A flat latch on the front of an outdoor meter box needs its pivot. The latch is 1.21 mm thick with a 6.4 mm hole and lies directly on the cover, which is 1.52 mm thick with a 4.8 mm hole. A wave washer, 6.4 mm bore and 12 mm outside, sits on the latch and should work at a height of 0.7 mm, so that friction holds the latch wherever it is left.

Behind the cover there is 4 mm before the box's lip. The latch's pull from a padlock goes into the box, so the pivot takes only the force of a hand. It must turn for years in the rain without paint. 100,000 a year.

The pivot must be fixed tight in the cover and still leave the latch free, so it needs a shoulder. The shoulder is 6.2 mm across, with 0.2 mm of play in the latch. It is 1.91 mm long: the latch's 1.21 mm plus the washer's 0.7 mm. Setting the rivet therefore clamps the cover and never the latch.

A 4.5 mm shank passes the cover. Behind it the tail is upset to 7 mm across and 1.6 mm high, which leaves 2.4 mm to the box's lip. The head is 10 mm across and only 1.2 mm high, with a rounded edge, so little stands out to catch.

It is cold headed in 304 stainless steel: the stepped shape needs no cutting, and a turning joint would soon rub through plating.

The part in FreeCAD (millimetres):

```python
"""Latch rivet, drawn as set in the cover; it is supplied with a straight shank."""

import FreeCAD as App
import Part
from FreeCAD import Vector

T = 1.52  # the cover, 16 gauge
LATCH_T = 1.21  # 18 gauge
RIVET_D = 4.5
SHOULDER_D = 6.2
RIVET_HEAD, RIVET_TAIL = (10, 1.2), (7, 1.6)  # across and high
WAVE_GAP = 0.7
tail = RIVET_TAIL

steps = [RIVET_HEAD, (SHOULDER_D, LATCH_T + WAVE_GAP), (RIVET_D, T), tail]
top = RIVET_HEAD[1] + LATCH_T + WAVE_GAP
z = top
cylinders = []
for d, h in steps:
    z -= h
    cylinders.append(Part.makeCylinder(d / 2, h, Vector(0, 0, z)))
rivet = cylinders[0].multiFuse(cylinders[1:]).removeSplitter()
rim = [e for e in rivet.Edges if e.CenterOfMass.z > top - 0.01]
rivet = rivet.makeFillet(RIVET_HEAD[1] / 2, rim)

result = rivet
Part.show(result)
```
